The hose of a suction pool cleaner must be able to turn endlessly on the head. Your part is the tube between them.

Datum: the top of a plastic thrust washer, 45 to 50.2 mm across; heights go toward the hose. Below it is a smooth bore, 44.4 mm at -3 and 43.6 at -44. Round the washer is a pocket 50.6 across. A nut closes it at +3.5, with a 41 mm hole; a cap with a 40 mm hole ends at +41. Both go on over the hose end.

Inside stands a pipe, 28.4 mm across at -44, 25.5 at +61 and 27.3 at its end, +159. Four ribs on it reach 32.1 mm across from +9 to +29, and four more reach 30.3 from +111 to +131; they centre it in your tube, which must turn freely round them. Elsewhere leave at least 1.5 mm round it.

The hose has a 38 mm push-fit cuff, 50 mm deep. It pulls with 150 N and pushes 60 N sideways at its end. Hold 0.3 bar of suction while turning in sandy water. 50,000 a year.

One ABS moulding does it all: journal, flange and hose end. The flange is 50 mm across and 3 thick, which leaves 0.5 mm of end play under the nut.

The side load is the hard case. Three lands spread over 40 mm run in the bore with 0.15 mm of play a side, so they take the tilt and the nut doesn't. At the tube's weakest section, 149 mm from the end, 60 N gives 4.8 MPa.

An O-ring, 39 × 2.5, sits between the two lower lands. Its groove floor of 39.4 mm stretches it by 1%, and the bore squeezes it by 14%, light enough to turn.

The hose end tapers from 39.0 to 37.4 mm over 50 mm, with four barbs 0.25 high; it still passes the 40 mm hole. Two cores meet inside it, so the bore narrows from below to 30.8 mm and steps out again. A flat, 0.7 deep on the flange's rim, keeps the gate mark off the pocket's wall.

The model, in build123d:

```python
"""Outer tube. The hose's swivel. Its lands run in the chamber, the piece with the smooth bore and the pocket, and carry the hose's side load, the O-ring lies between the lower two, and the flange turns between washer and nut.
z runs along the axis toward the hose; the datum, the washer's top, is at z = 249.2 (TUBE_FACE)."""

import math
from build123d import *

DRAFT = 0.6
SLOPE = math.tan(math.radians(DRAFT))
LONG_SLOPE = math.tan(math.radians(0.52))  # draft on long cores
LEAD_IN = 0.6
GATE_RELIEF = 0.7  # room for what is left of a gate, beside faces that seat or run
SPOUT_END = 245.5
CHAMBER_BORE_R = 22.2
HEAD_FLOOR = 2.5
WASHER_BORE_R, WASHER_T = 22.5, 1.2
TUBE_FLANGE_R = 25
TUBE_FLANGE_T = 3
FACE_TAPER = math.tan(math.radians(3))  # draft on the faces of flange and lands
TUBE_START, TUBE_SPIGOT_R, LAND_L, LAND_PLAY = 205, 19.7, 3, 0.15
GLAND_L = 3.4
TUBE_END, TUBE_ROOT_R, TUBE_NECK_R = 433, 18.4, 18.2
HOSE_D, CUFF_START = 38, 383
CUFF_R, CUFF_END_R = HOSE_D / 2 + 0.5, HOSE_D / 2 - 0.3
BARBS, BARB_FIRST, BARB_PITCH, BARB_H = 4, 404, 6, 0.25
TUBE_BORE_R, TUBE_CORES_MEET, CUFF_BORE_R = 15.4, 384, 16.1
HUB_CAP_TOP = 290


def between(a, b, at):
    """The value at `at` on the straight line through a and b, each (value, place)."""
    return a[0] + (b[0] - a[0]) * (at - a[1]) / (b[1] - a[1])


def profile(points, plane=Plane.XZ, rounds=None):
    """A closed outline through points; rounds gives the radius of a corner by its index."""
    with BuildSketch(plane) as sketch:
        with BuildLine():
            Polyline(*points, close=True)
        make_face()
        for index, radius in (rounds or {}).items():
            fillet(sketch.vertices().sort_by_distance((*points[index], 0))[0], radius)
    return sketch.sketch


HEAD_STEP = SPOUT_END + HEAD_FLOOR
TUBE_FACE = HEAD_STEP + WASHER_T


def chamber_bore(along):
    return CHAMBER_BORE_R - (HEAD_STEP - along) * LONG_SLOPE


def tube_bore(along):
    return TUBE_BORE_R + (TUBE_CORES_MEET - along) * LONG_SLOPE


def pod(side):
    """A solid of revolution about z whose side runs through (radius, z)."""
    with BuildPart() as part:
        revolve(profile([(0, side[0][1]), *side, (0, side[-1][1])]), Axis.Z)
    return part.part


GLAND = TUBE_START + LAND_L
TUBE_GATE_R = TUBE_FLANGE_R - GATE_RELIEF
TUBE_LOW_BORE = [(tube_bore(TUBE_START) + LEAD_IN, TUBE_START), (tube_bore(TUBE_START + 1), TUBE_START + 1), (TUBE_BORE_R, TUBE_CORES_MEET)]
TUBE_HIGH_BORE = [(TUBE_BORE_R, TUBE_CORES_MEET), (CUFF_BORE_R, TUBE_CORES_MEET + 2), (CUFF_BORE_R + (TUBE_END - TUBE_CORES_MEET) * LONG_SLOPE, TUBE_END)]


def land(start):
    """The corners of a ring on the outer tube's spigot that runs in the chamber's bore."""
    radius = chamber_bore(start) - LAND_PLAY
    flare = (radius - TUBE_SPIGOT_R) * FACE_TAPER
    return [(TUBE_SPIGOT_R, start - flare), (radius - 0.3, start), (radius, start + 0.5), (radius, start + LAND_L - 0.2), (radius - 0.2, start + LAND_L), (TUBE_SPIGOT_R, start + LAND_L + flare)]


NUT_LIP_R = TUBE_SPIGOT_R + 0.8

back, barbs = TUBE_FACE + TUBE_FLANGE_T, []
face = [(radius, TUBE_FACE + (radius - WASHER_BORE_R) * FACE_TAPER) for radius in (TUBE_SPIGOT_R + 1, TUBE_FLANGE_R)]
back_face = [(radius, back - (radius - NUT_LIP_R - 0.5) * FACE_TAPER) for radius in (TUBE_FLANGE_R, TUBE_SPIGOT_R + 0.5)]
for k in range(BARBS):
    at = BARB_FIRST + k * BARB_PITCH
    radius = between((CUFF_R, CUFF_START + 1), (CUFF_END_R, TUBE_END), at)
    barbs += [(radius, at), (radius + BARB_H, at + 0.1)]
with BuildPart() as tube:
    add(pod([*land(TUBE_START)[1:], *land(GLAND + GLAND_L), *land(SPOUT_END - LAND_L), (TUBE_SPIGOT_R, TUBE_FACE - 1), *face, *back_face, (TUBE_SPIGOT_R, back + 0.8),
             (TUBE_ROOT_R, HUB_CAP_TOP - 6), (TUBE_NECK_R, CUFF_START), (CUFF_R, CUFF_START + 1), *barbs, (CUFF_END_R, TUBE_END - LEAD_IN), (CUFF_END_R - 0.4, TUBE_END)]))
    add(pod(TUBE_LOW_BORE + TUBE_HIGH_BORE[1:]), mode=Mode.SUBTRACT)
    # A flat on the flange's rim keeps the gate off the pocket's wall
    edge, half = TUBE_GATE_R - TUBE_FLANGE_R / 2 * SLOPE, TUBE_FLANGE_R / 2
    flat = [(TUBE_GATE_R, 0), (edge, -half), (TUBE_FLANGE_R + 1, -half), (TUBE_FLANGE_R + 1, half), (edge, half)]
    extrude(profile(flat, Plane.XY.offset(TUBE_FACE)), amount=TUBE_FLANGE_T, dir=(0, 0, 1), mode=Mode.SUBTRACT)

result = tube.part
```
